We need a vacuum-tight link between a ceramic tube and a stainless flange, for electrical feedthroughs that carry up to 3 kV. Take the flange's vacuum-side floor as z = 0. The flange has a 6.6 mm hole, 16.3 mm deep. The alumina tube is 5.38 mm outside and runs from z = -20 to +6.5; it can be metallised wherever you choose, which adds 0.015 to 0.033 mm a side. A live metal cap covers its top down to z = 4.5: stay at least 3 mm below that. One of the holes has only a 9.8 mm wide island round it.

The joint sees 1 bar, bakes at 200 °C and a helium limit of 1e-10 mbar l/s. Steel grows more than twice as much as alumina, and the ceramic mustn't crack from that or from the joining. Quantity: 2,400 a year.

The ceramic must be sealed to a metal that grows like it, and kept away from the steel. Kovar is close to alumina, so the sleeve is Kovar, turned from bar.

It is brazed only at its far end, on a 2 mm band of 5.5 mm bore. Over the metallised ceramic that leaves 0.027 to 0.045 mm a side for the braze. Above the band the bore opens to 5.8 mm and stands clear of the alumina. With a 6.5 mm outside, this makes a free neck 7 mm long and 0.35 mm thick, which bends when the weld shrinks or the flange grows.

A 7.5 mm lip, 0.8 mm thick, rests on the flange floor, stops the sleeve at its depth and gives the weld its edge on the vacuum side. It fits the 9.8 mm island and stays 3.7 mm below the live cap. In the hole the sleeve has 0.05 mm a side.

The model, in FreeCAD:

```python
"""Sleeve. Only its far end is brazed: the thin free neck takes up weld shrinkage and the flange's growth."""

import FreeCAD as App
import Part
from FreeCAD import Vector

BRAZE_BORE = 5.5
BRAZE_L = 2
SLEEVE_D = 6.5
SLEEVE_BORE = 5.8
SLEEVE_L = 9
SLEEVE_LIP_D = 7.5
SLEEVE_LIP_T = 0.8

lip = Part.makeCylinder(SLEEVE_LIP_D / 2, SLEEVE_LIP_T)
neck = Part.makeCylinder(SLEEVE_D / 2, SLEEVE_L, Vector(0, 0, -SLEEVE_L))
sleeve = lip.fuse(neck).removeSplitter()

braze_bore = Part.makeCylinder(BRAZE_BORE / 2, SLEEVE_L + 1, Vector(0, 0, -SLEEVE_L - 1))
free_bore = Part.makeCylinder(
    SLEEVE_BORE / 2, SLEEVE_L - BRAZE_L + SLEEVE_LIP_T + 1, Vector(0, 0, BRAZE_L - SLEEVE_L)
)
sleeve = sleeve.cut(braze_bore).cut(free_bore).removeSplitter()

result = sleeve
Part.show(result)
```
